In a telescope's focuser this tube slides 32 mm and carries the eyepiece end. Datum: its rear end, with distances forward at the reference setting, from which it moves 3 mm in and 29 mm out.

- Guides in the body: 35.2 mm bore from 10 to 29 mm, 40.2 mm bore from 40 to 80 mm.
- Rack's channel in the body: up to 12.4 mm wide outside, from 10 to 42 mm, standing in as far as the 35.2 mm bore.
- Light: a cone that must pass whole, 0.229 mm wider per mm, with its point 82 mm behind the datum.
- Rack: 6 mm wide, from 26 to 74 mm, its back 17.2 mm from the axis; 3 mm pegs at 32, 42 and 52 mm. From 59 mm on it steps 1.2 mm inward, and it ends in a lug 11 mm wide.
- Rear collar: 34.2 mm bore, 7 mm deep, cemented on.
- A spring presses the rack side with about 40 N.
- Visible when extended. 100,000 a year.

The tube wants to be long for guidance, but the cone widens forward. At 82 mm from the rear it is 0.229 × 164, or just under 37.6 mm wide, more than a 35 mm tube can pass. So the tube is 35 mm outside for the first 59 mm, then flares to 40 mm, with a 37.6 mm bore at the mouth. Fully out, 43 mm still lies within the guides.

That shape suits a moulding: ABS, split along its length, with one long core drawn out forward. The bore tapers 0.8° for the core, and the wall is 1.2 mm at its thinnest round part. Bright plating covers the outside, except where cement must hold.

A flat, 17.2 mm from the axis, seats the rack, with three 3.2 mm holes for its pegs. The flare is slotted 13.6 mm wide, which lets the rack's front end and lug through and clears the rack's channel when the tube is out. The rack's front end still stands in the light: its back is 16 mm from the axis, while the cone's edge is at 0.229 × 156 / 2, or 17.9 mm, by the rack's end. That shades about 1% of the cone. To pass it whole, the rack's designer is asked to bevel the back of the rack and its lug, from 16.2 mm off the axis at 59 mm to 17.9 mm at 74 mm, just outside the cone. The lug keeps most of its depth to stop the tube, and the tube's slot needs no change. The rear end steps down to a 34 mm nose for the collar.

The model, in FreeCAD:

```python
"""Drawtube. Z runs forward; the datum, the tube's rear end, is at z = -96. The rack is on the +X side."""

import FreeCAD as App
import Part
from FreeCAD import Vector
import math

PLAY = 0.2
DRAW_D = 35
DRAW_ENDS = (-96, -37)
DRAW_WALL = 1.2
DRAW_TAPER = 0.8
BELL_D, BELL_ENDS, BELL_SLOT = 40, (-26, -14), 13.6  # the drawtube's flared mouth lengthens its guide and passes the whole cone of light
RACK_W = 6
RACK_ENDS = (-70, -22)
RACK_SEAT = 17.2
RACK_PEGS = (-44, -54, -64)
PEG_D = 3
COLLAR_L = 15
COLLAR_WALL = 8
DRAW_NOSE = 34
COLLAR_AT = DRAW_ENDS[0] - COLLAR_WALL


def lean(depth, angle):
    return depth * math.tan(math.radians(angle))


def turned(corners):
    """Revolves (radius, height) corners about the Z axis."""
    points = [Vector(x, 0, z) for x, z in corners]
    profile = Part.Face(Part.makePolygon(points + points[:1]))
    return profile.revolve(Vector(0, 0, 0), Vector(0, 0, 1), 360)


def drawtube_bore():
    (rear, front), (bell, mouth) = DRAW_ENDS, BELL_ENDS
    r, wide = DRAW_D / 2 - DRAW_WALL, BELL_D / 2 - DRAW_WALL
    return [(0, rear), (r - lean(front - rear, DRAW_TAPER), rear), (r, front), (wide - lean(mouth - bell, DRAW_TAPER), bell), (wide, mouth), (0, mouth)]


(rear, front), (bell, mouth) = DRAW_ENDS, BELL_ENDS
r, nose, shoulder = DRAW_D / 2, DRAW_NOSE / 2, COLLAR_AT + COLLAR_L + PLAY

body = turned([(0, rear), (nose, rear), (nose, shoulder), (r, shoulder), (r, front), (BELL_D / 2, bell), (BELL_D / 2, mouth), (0, mouth)])

# seat of the rack
seat = Part.makeBox(
    r + 1 - RACK_SEAT, 2 * RACK_W, DRAW_D, Vector(RACK_SEAT, -RACK_W, RACK_ENDS[0] - PLAY)
)
pegs = [
    Part.makeCylinder((PEG_D + PLAY) / 2, 3, Vector(r, 0, z), Vector(-1, 0, 0))
    for z in RACK_PEGS
]
# passes the rack's tongue and its channel
slot = Part.makeBox(BELL_D, BELL_SLOT, mouth - front, Vector(0, -BELL_SLOT / 2, front))

result = body.cut(seat).cut(pegs).cut(slot).cut(turned(drawtube_bore())).removeSplitter()
Part.show(result)
```
